Inside a robot's welded body, a cross wall separates the battery bay from the rear bay and carries electrical units. Seen from the rear bay, x runs right from the centreline and z up from the ground, in mm.

Requirements:
- Fills the space between side plates 620 apart, floor at z 118 and top frame at z 361. It is joined to all four, and weld beads run along their corners.
- Holds the sides square: each rear wheel pushes sideways with up to 255 N.
- Four units, 1.1 kg in all, fixed by M4 from the rear side only. Centre (x, z) and hole spacing: (170, 285) 122 x 92; (55, 285) 58 x 72; (-155, 285) 42 x 72; (-225, 275) 27 x 82.
- Cable bundles of up to 24 mm pass at x ±285, z 325, and must not chafe.
- Damp air, some dripping water.
- Yearly need: 10.

A flat plate does the job: 620 x 243 mm, 3 mm thick, laser cut from 5052-H32, which welds to its neighbours without trouble. Strength doesn't set the thickness. Both wheels' thrust gives 510 / (620 x 3) = 0.3 MPa in shear. The sheet has to hold pressed-in nuts and take a weld.

The units can be reached from one side only, so the wall has sixteen 5.4 mm holes for M4 clinch nuts instead of through bolts. The 30 mm cable holes take rubber grommets with a 24 mm bore. They leave 10 mm of metal to the side edge.

All four corners are cut off by 6 mm, so that the plate sits down over the weld beads of the body. Apart from the cable holes and the small gaps at the corners the wall is closed, which keeps most water in one bay from the other.

CAD program (OpenSCAD, mm):

```openscad
// Rear bulkhead, drawn flat as seen from the rear bay: y here is the brief's height z, and z runs through the thickness toward the rear bay.

$fn = 96;
eps = 0.01;

SIDE = 5;
PLATE = 3;
BODY_HALF = 315;
INSIDE_HALF = BODY_HALF - SIDE;
FRAME_Z = 364;
BELLY_Z = 115;  // underside of the body's floor, which is one PLATE thick
CORNER = 6;
BULKHEAD_GROMMETS = [for (x = [-285, 285]) [x, 325]];
GROMMET_HOLE = 30;

// width, length, height
WHEEL_DRIVER = [140, 110, 30];
FUSE_BLOCK = [60, 90, 40];
BRANCH_FUSES = [76, 90, 40];
SAFETY_RELAY = [45, 100, 90];

// case, centre
REAR_BAY = [
    [WHEEL_DRIVER, [170, 285]],
    [BRANCH_FUSES, [55, 285]],
    [FUSE_BLOCK, [-155, 285]],
    [SAFETY_RELAY, [-225, 275]],
];
CLINCH_HOLE = 5.4;  // M4

bottom = BELLY_Z + PLATE;
top = FRAME_Z - PLATE;


// A rectangle between two corners, with all its corners chamfered.
module chamfered_rectangle(low, high, c) {
    size = high - low;
    translate(low)
        hull() {
            translate([c, 0]) square([size.x - 2 * c, size.y]);
            translate([0, c]) square([size.x, size.y - 2 * c]);
        }
}

module drilled(d, depth) {
    translate([0, 0, -eps]) cylinder(d = d, h = depth + 2 * eps);
}

module grid(wide, long, at = [0, 0]) {
    for (i = [-1, 1], j = [-1, 1])
        translate([at.x + i * wide / 2, at.y + j * long / 2]) children();
}

module case_holes(case, at = [0, 0]) {
    grid(case.x - 18, case.y - 18, at) drilled(CLINCH_HOLE, PLATE);
}


difference() {
    linear_extrude(PLATE)
        chamfered_rectangle([-INSIDE_HALF, bottom], [INSIDE_HALF, top], CORNER);

    for (at = BULKHEAD_GROMMETS)
        translate(at) drilled(GROMMET_HOLE, PLATE);

    for (unit = REAR_BAY)
        case_holes(unit[0], unit[1]);
}
```
